- Ballast for the tail of a small underwater vehicle, which must hang level in a pool.
- Each piece weighs 0.12 to 0.16 kg in water.
- It is held by one M4 screw. Two pieces lie on a 4 mm deck with 4.5 mm holes; three hang under a 6 mm base plate with M4 threads.
- Tightest place, measured from the screw's axis: 28 mm free toward each end and 20 mm toward each side. The base's underside is 55 mm above the ground.
- Hands and a tether pass over it, so nothing may catch.
- Chlorinated water, with drying between uses.
- Five a year.

The room round the screw is 56 x 40 mm, so density decides the height. Steel at 54 x 38 x 10 has a volume of 20 cm³ and weighs 157 g, or 137 g in water. Aluminium on the same footprint would have to be about 40 mm high and would hang most of the way to the ground.

The block is milled from flat bar and nickel plated against the pool water. Its corners have a 4 mm radius and its upper edge 2 mm, so hands and tether slide off. The countersink is cut wide enough to sink the M4 head 1 mm below the face. The same piece serves on the deck and under the base; on the deck the screw is longer and takes a nut.

The model, in build123d:

```python
"""Trim block."""

from build123d import *

CLEAR = {3: 3.4, 4: 4.5, 5: 5.5, 6: 6.6}
SINK_D = {3: 6.72, 4: 8.96}  # ISO 10642
BLOCK_L, BLOCK_W, BLOCK_H, BLOCK_R, BLOCK_EDGE, BLOCK_SINK = 54, 38, 10, 4, 2, 1


def rounded(length, width, r, z=0.0):
    with BuildSketch(Plane.XY.offset(z)) as sketch:
        RectangleRounded(length, width, r)
    return sketch.sketch


with BuildPart() as part:
    extrude(rounded(BLOCK_L, BLOCK_W, BLOCK_R), BLOCK_H)
    fillet(part.edges().group_by(Axis.Z)[-1], BLOCK_EDGE)
    with Locations((0, 0, BLOCK_H)):
        CounterSinkHole(CLEAR[4] / 2, SINK_D[4] / 2 + BLOCK_SINK, BLOCK_H, 90)

result = part.part
```
